Six curved strips form the cage round a drone and meet at two poles. This part joins them there and turns on the drone's fixed shaft.

- Datum: the plane on which the strips' tips lie, and the shaft's axis.
- Tips: 12 mm wide, 1.5 mm thick, every 60 degrees, ending 7.5 mm from the axis. Over the last 4.3 mm they taper to 7.6 mm wide, to clear each other. A second 1.5 mm sheet lies on them. Each has an M2 screw at radius 10.5 mm.
- Under each tip lies a sprung carbon batten, 5 x 1.5 mm, from radius 13.5 mm outward. It brings up to 1.1 N m of bending for good.
- A 52 mm cover disc closes it 3 mm outboard, with M3 screws at radius 21 mm between the tips.
- Bearing: 5 x 11 x 5 mm, from 2 mm inboard to 3 mm outboard; its inner ring is 6.9 mm across.
- The shaft is 6 mm thick inboard of the bearing.
- Strips are changed on site. 80 a year.

Pockets, grooves and a bearing seat in one small piece suit printing, in PETG. Because the battens bend it for good, it is printed solid, and the flange thickens from 3.4 mm at the rim to 7.4 mm near the middle, where the bending is greatest.

Six pockets, 12.4 mm wide and 3 mm deep, take tip and second sheet. A groove 1.6 mm deep under each takes the batten. Rounded mouths let a strip be pushed in from outside. A 14.6 mm boss in the middle stops the tips and surrounds the bearing.

Printing cannot hold a bearing fit, so the seat is bored to 10.94 mm afterwards, for a press fit. Behind it a 9 mm relief keeps clear of the inner ring.

One bearing lets the hub rock. A trumpet-shaped nose, which ends 27 mm inboard of the datum, therefore surrounds the shaft with 0.5 mm to spare, and lands on it under a hard knock. Holes at all twelve screws take brass inserts, whose threads survive repeated repairs.

CAD program (build123d, mm):

```python
"""Pole hub; Z points inboard. The tips lie on z = 0, each in a pocket between two lands, with a groove under it for its batten."""

from build123d import *

SHEET = 1.5
LEAVES = 6
BATTEN_W, BATTEN_T, BATTEN_END_R = 5, 1.5, 13.5  # under each tip
TONGUE_W = 12
TIP_SCREW_R, CAP_SCREW_R = 10.5, 21  # through each tip, and between the tips
BEARING_W = 5
SEAT_D = 10.94
HUB_L = 27
HUB_D, HUB_FLANGE, HUB_ROOT_Z = 52, 3.4, 7.4  # the flange thickens from its rim to the trumpet
HUB_ROOT_D, HUB_WAIST_D, HUB_NOSE_D = 23, 12.6, 10
HUB_BORE, HUB_RELIEF_D, HUB_RELIEF = 7, 9, 1  # the bore runs clear while the hub rocks on its bearing, and steadies it on the shaft under a knock
BOSS_D, POCKET_PLAY, LAND_R = 14.6, 0.2, 2  # the boss pilots the second sheet and stops the tips; play at each side
POCKET_H = 2 * SHEET  # tip and second sheet; boss, lands and bearing stand as high
SEAT_DEPTH = BEARING_W - POCKET_H
GROOVE_W, GROOVE_DEPTH = BATTEN_W + 0.5, BATTEN_T + 0.1  # the print's stock narrows it by 0.2
TIP_INSERT, CAP_INSERT = (2, 3, 4), (3, 4, 5)  # thread, outside, length
LEAD_IN = 0.3
LEAF_STEP = 360 / LEAVES
ON_BASE = (Align.CENTER, Align.CENTER, Align.MIN)


def between_tips(radius):
    return PolarLocations(radius, LEAVES, LEAF_STEP / 2)


def star(width, reach, root):
    """An arm for each strip, with rounded roots."""
    with BuildSketch() as arms:
        with PolarLocations(reach / 2, LEAVES):
            Rectangle(reach, width)
        fillet([v for v in arms.vertices() if Vector(v).length < reach], root)
    return arms.sketch


pockets = star(TONGUE_W + 2 * POCKET_PLAY, HUB_D, LAND_R)
with BuildPart() as hub:
    with BuildSketch(Plane.XZ):
        with BuildLine():
            Polyline(
                (HUB_NOSE_D / 2, HUB_L), (HUB_BORE / 2, HUB_L), (HUB_BORE / 2, SEAT_DEPTH + 2 * HUB_RELIEF),
                (HUB_RELIEF_D / 2, SEAT_DEPTH + HUB_RELIEF), (HUB_RELIEF_D / 2, SEAT_DEPTH),
                (SEAT_D / 2, SEAT_DEPTH), (SEAT_D / 2, LEAD_IN - POCKET_H), (SEAT_D / 2 + LEAD_IN, -POCKET_H),  # seat for the 685 bearing
                (BOSS_D / 2 - LEAD_IN, -POCKET_H), (BOSS_D / 2, LEAD_IN - POCKET_H), (BOSS_D / 2, 0),
                (HUB_D / 2, 0), (HUB_D / 2, HUB_FLANGE), (HUB_ROOT_D / 2, HUB_ROOT_Z))
            ThreePointArc((HUB_ROOT_D / 2, HUB_ROOT_Z), (HUB_WAIST_D / 2, (HUB_ROOT_Z + HUB_L) / 2), (HUB_NOSE_D / 2, HUB_L))
        make_face()
    revolve(axis=Axis.Z)
    with BuildSketch() as lands:
        Circle(HUB_D / 2)
        add(pockets, mode=Mode.SUBTRACT)
        fillet([v for v in lands.vertices() if Vector(v).length > CAP_SCREW_R and abs(v.Y) > 0.01], LAND_R)  # the pockets' lead-ins
    extrude(amount=-POCKET_H)
    with BuildSketch():
        with PolarLocations(BATTEN_END_R - POCKET_PLAY, LEAVES):
            Rectangle(HUB_D / 2, GROOVE_W, align=(Align.MIN, Align.CENTER))
        with PolarLocations(HUB_D / 2, LEAVES):
            Rectangle(GROOVE_W, GROOVE_W, rotation=45)  # the grooves' lead-ins
    extrude(amount=GROOVE_DEPTH, mode=Mode.SUBTRACT)
    with PolarLocations(TIP_SCREW_R, LEAVES):
        Cylinder(TIP_INSERT[1] / 2, TIP_INSERT[2] + 1.2, align=ON_BASE, mode=Mode.SUBTRACT)
    with between_tips(CAP_SCREW_R):
        Cylinder(CAP_INSERT[1] / 2, 2 * HUB_ROOT_Z, mode=Mode.SUBTRACT)

result = hub.part
```
